- Closes the end of a wrist housing over its electronics. A service technician removes it.
- Heights are from the floor of the housing's recess.
- Recess: 78 mm across, 4.6 mm deep, with a 67.2 mm opening in its floor.
- Four M2 threads in that floor, on a 71.6 mm circle at 45°, 135°, 225° and 315°.
- A separate clamping ring, 77.6 mm outside, 63 mm inside and 2 mm thick, lies on top and should end flush at 4.6 mm. Its screws pass through to the threads.
- Foam gasket on the floor: 61 to 71.2 mm across, with 2.4 mm notches round the screws, 1.5 mm thick, to be squeezed to 1.0 mm.
- Dust, spray and light spatter; IP54.
- 900 a year, all alike.

The gasket must be squeezed by the same amount whoever tightens the screws. The cover therefore has a lip outside the gasket that lands on the recess floor. Its 1 mm height sets the squeeze.

Above the lip, a 1.6 mm rim takes the clamping ring. The middle steps up as a 2 mm disc, 62.6 mm across, which fills the ring's opening and ends flush with it. Four 2.4 mm holes in the rim let the M2 screws through.

PC-ABS is tough and needs no paint. Injection moulding gives step, lip and holes in one shot, and 900 identical covers a year can carry a small mould. The walls stay between 1.6 and 2.6 mm, which limits sink marks. The upright faces taper slightly for release, and the gate lies on the rim, hidden by the ring.

The part in CadQuery (millimetres):

```python
"""Small cover. z runs outward from the joint's turning seam, so the floor of the housing's recess is at z = 97.4."""

import cadquery as cq

EDGE = 0.3
CLEAR = {2: 2.4, 2.5: 2.9, 3: 3.4, 4: 4.5, 5: 5.5, 6: 6.6, 8: 9}
CAP_WALL = 2
COVER_RIM = 1.6
GASKET_SQUEEZED = 1
CAP_PLAY = 0.4
CAP_ANGLES = range(45, 360, 90)

# J4 to J6
cap_top = 102
ring_bore, cap_circle, cap_screw = 63, 71.6, 2
recess_d = 78

cover_z = cap_top - CAP_WALL - COVER_RIM
recess_z = cover_z - GASKET_SQUEEZED

rim, crown, top = recess_d - CAP_PLAY, ring_bore - CAP_PLAY, cover_z + COVER_RIM
cover_steps = [  # (diameter, z)
    (0, top), (crown - 2 * CAP_WALL + 0.8, top), (crown - 2 * CAP_WALL + 1.2, cover_z), (cap_circle - 0.1, cover_z), (cap_circle, recess_z),
    (rim, recess_z), (rim - 0.1, top), (crown, top), (crown - 0.1, cap_top), (0, cap_top)]

cover = (
    cq.Workplane("XZ")
    .polyline([(d / 2, z) for d, z in cover_steps])
    .close()
    .revolve(360, (0, 0, 0), (0, 1, 0))
    .edges(">Z")
    .chamfer(EDGE)
    .edges(cq.selectors.RadiusNthSelector(0))
    .fillet(CAP_WALL / 4)
)

screws = (
    cq.Workplane("XY", origin=(0, 0, top))
    .polarArray(cap_circle / 2, CAP_ANGLES[0], 360, len(CAP_ANGLES))
    .circle(CLEAR[cap_screw] / 2)
    .extrude(-(COVER_RIM + GASKET_SQUEEZED))
)

result = cover.cut(screws)
```
